Please design the piece that closes the arm joint of a quadcopter from below. Four arms meet at the aircraft's centre, under a deck, and your piece clamps their roots against it.

From the centre, in mm: M3 button screws pass up through your piece at (±35.2, ±46.8) and (±15.6, ±32.9). The arms are 18 mm wide, lie at 35.5° to x, and run out to rotors at (±163, ±138). Nothing may show beside them beyond the deck's ears, which end 150 mm short of the rotors. Four more screws, for the boards, have 5.7 mm heads in the arms' layer at (±15.25, ±15.25); a key must reach them with your piece fitted. The deck has a 17 mm vent in the middle.

A rotor lifts with up to 40 N, 150 mm outside the joint. The arm's root reaches 58 mm inside it. We need 5,000 a year.

The arm pries in its joint: 40 × 150 / 58 = 103 N pushes its root down on this plate. It therefore has to reach from the outer screws to the middle, as one piece across all four roots.

It is routed from 3 mm phenolic laminate, 106 mm long and about 87 mm wide. Four ears follow the arms and end at the same 150 mm from the rotors as the deck's. Between the ears, at nose and tail, the plate is cut back to y = ±44, since there is no arm to hold there.

Four 7 mm holes let a key, and the 5.7 mm heads themselves, through to the board screws. A 17 mm hole continues the vent. The eight arm holes are 3.2 mm, with a 0.3 mm lead-in on the lower face, where the screws enter. The plate is the same end for end and side for side, so either end can face the nose.

CAD program (build123d, mm):

```python
"""Bottom plate. Clamps the arm roots from below."""

from build123d import *

MOTOR_X, MOTOR_Y = 163, 138
ARM_ANGLE = 35.5
ROTORS = {  # side in x, side in y, sense (1 is anticlockwise from above), angle of the inner blade
    "front left": (-1, -1, -1, 3),
    "front right": (1, -1, 1, 175),
    "rear right": (1, 1, -1, 176),
    "rear left": (-1, 1, 1, 5),
}
QUARTERS = [rotor[:2] for rotor in ROTORS.values()]
BOTTOM_T = 3
M3_CLEAR = 3.2
LEAD_IN = 0.3  # where a screw or shaft enters a hole
ARM_OUTER_SCREW = 157
ARM_INNER_SCREW = 181
BODY_W = 45
CLAMP_NOTCH, CLAMP_NOTCH_Y = 10, 44
CLAMP_TIP, CLAMP_EAR_X, CLAMP_EAR_Y, CLAMP_WAIST_Y = (44.5, 46), (39.5, 19.5), 53, 24  # its ears stay under the arms
CLAMP_VENT_D, KEY_HOLE_D = 17, 7
STACK_PITCH = 30.5
ARM_PLANE = Plane((MOTOR_X, MOTOR_Y, 0), x_dir=Vector(1, 0).rotate(Axis.Z, ARM_ANGLE), z_dir=(0, 0, 1))


def on_arm(inward, across=0):
    """x and y of a point of the rear right arm."""
    point = ARM_PLANE.from_local_coords((-inward, across))
    return point.X, point.Y


def four(x, y):
    return [(side * x, end * y) for side, end in QUARTERS]


STACK_HOLES = four(STACK_PITCH / 2, STACK_PITCH / 2)
OUTER_HOLES = four(*on_arm(ARM_OUTER_SCREW))
INNER_HOLES = four(*on_arm(ARM_INNER_SCREW))


def outline(corners):
    """A polygon through corners (x, y, radius)."""
    with BuildSketch() as sketch:
        Polygon(*[corner[:2] for corner in corners], align=None)
        for x, y, radius in corners:
            if radius:
                fillet(sketch.vertices().sort_by_distance((x, y, 0))[0], radius)
    return sketch.sketch


def both_sides(corners):
    return corners + [(-x, y, radius) for x, y, radius in reversed(corners)]


def both_ends(corners):
    return [(x, -y, radius) for x, y, radius in reversed(corners)] + corners


def rims(part, *diameters):
    """The edges of the holes of those diameters."""
    return part.edges().filter_by(GeomType.CIRCLE).filter_by(lambda edge: round(2 * edge.radius, 2) in diameters)


ear = [(BODY_W / 2, CLAMP_WAIST_Y, 8), (*CLAMP_TIP, 3), *[(x, CLAMP_EAR_Y, 3) for x in CLAMP_EAR_X], (CLAMP_NOTCH, CLAMP_NOTCH_Y, 6)]
with BuildPart() as plate:
    extrude(outline(both_sides(both_ends(ear))), BOTTOM_T)
    with Locations(*OUTER_HOLES, *INNER_HOLES):
        Hole(M3_CLEAR / 2)
    chamfer(rims(plate, M3_CLEAR).group_by(Axis.Z)[0], LEAD_IN)
    with Locations(*STACK_HOLES):  # a key reaches the stack screws
        Hole(KEY_HOLE_D / 2)
    Hole(CLAMP_VENT_D / 2)

result = plate.part
```
